- Carries and turns the gripper of a palletizing robot.
- Datum: the lower face, where the gripper bolts on. This face follows ISO 9409-1-80-6-M8: six M8 on an 80 mm circle, a 50 H7 recess and an 8 H7 pin hole on the same circle.
- Two ball bearings, 25 x 52 x 15 mm, sit at 21 to 36 mm and 67 to 82 mm above the datum, with a loose spacer between their inner rings.
- A gear with a 20 mm bore and a 6 mm key sits at 82 to 114 mm. A 6 mm thick M20x1 locknut follows.
- The gear case's lid is 125 mm up.
- Loads: 310 N hanging; 300 N sideways, 270 mm below the datum, when the trolley brakes; 50 N m peak torque.
- 20 a year.

One solid piece runs from gripper flange to gear, so no joint can work loose under reversing torque. It is turned from C45 and blackened.

The flange is 100 mm across and 12 mm thick, with a 6 mm deep recess and M8 threads right through. Above it a 32 mm neck forms the shoulder for the lower bearing. The bearing seats are 25.01 mm, a light press fit.

The step down to 20 mm lies 1 mm below the upper bearing's top face. The gear's hub therefore rests on the bearing and not on the shaft, and a single locknut clamps gear, bearings and spacer against the shoulder.

Sideways braking bends the shaft most at that shoulder: 300 x 291 / (π x 25³ / 32) = 57 MPa. Torque puts 32 MPa of shear into the full 20 mm section. Both are low for C45. Seats and thread are turned in one chucking to run true, the recess in a second. The 20 mm long key seat is milled. The shaft ends at 122 mm, 3 mm below the lid.

The part in OpenSCAD (millimetres):

```openscad
// Wrist shaft.

$fn = 96;
eps = 0.01;

key_w = 6;  // DIN 6885
key_depth = 3.5;
FIT = 0.03;  // off a shaft or pilot that is pushed in
PRESS = 0.02;
LEAD_IN = 0.5;

// 6205 and 7205 on k5 journals
bearing_w = 15;
bearing_journal = 25.01;

pilot_h = 3;
case_z = 1434;
wrist_gear_bore = 20;
spacer_l = 31;
upper_bearing_z = case_z + pilot_h - bearing_w;
lower_bearing_z = upper_bearing_z - spacer_l - bearing_w;

// tool flange ISO 9409-1-80-6-M8
tool_d = 100;
tool_t = 12;
tool_z = 1355;
tool_spots = ring(80, 6, 30);
tool_dowel_spot = [40, 0];
tool_pilot = 50;
tool_recess = 6;

shaft_shoulder = lower_bearing_z - tool_z;
shaft_step = case_z + pilot_h - tool_z;
shaft_end = 122;
wrist_key_z = shaft_step + 15;
wrist_key_l = 20;
wrist_shaft_outline = [
    [0, tool_recess],
    [tool_pilot / 2, tool_recess],
    [tool_pilot / 2, LEAD_IN],
    [tool_pilot / 2 + LEAD_IN, 0],
    [tool_d / 2, 0],
    [tool_d / 2, tool_t],
    [16, tool_t],
    [16, shaft_shoulder],
    [bearing_journal / 2, shaft_shoulder],
    [bearing_journal / 2, shaft_step - 1.5],
    [12, shaft_step - 1],
    [10 - FIT / 2, shaft_step - 1],
    [10 - FIT / 2, shaft_end - 1],
    [9, shaft_end],
    [0, shaft_end]
];

// Spots on a bolt circle.
function ring(d, count, start = 0) =
    [for (k = [0 : count - 1])
        let (a = start + 360 * k / count)
        d / 2 * [cos(a), sin(a)]];

// Holes through a plate of that depth.
module holes(spots, d, depth) {
    for (p = spots)
        translate([p[0], p[1], -eps])
            cylinder(d = d, h = depth + 2 * eps);
}

module key_seat(d, z, length) {
    translate([d / 2 - key_depth, 0, z])
        rotate([90, 0, 90])
            linear_extrude(key_depth + eps)
                hull()
                    for (s = [-1, 1])
                        translate([0, s * (length - key_w) / 2])
                            circle(d = key_w);
}

difference() {
    rotate_extrude($fn = 192)
        polygon(wrist_shaft_outline);  // M20 x 1 at its end
    key_seat(wrist_gear_bore, wrist_key_z, wrist_key_l);
    holes(tool_spots, 8, tool_t);
    holes([tool_dowel_spot], 8 + PRESS / 2, tool_t);  // 8 H7
}
```
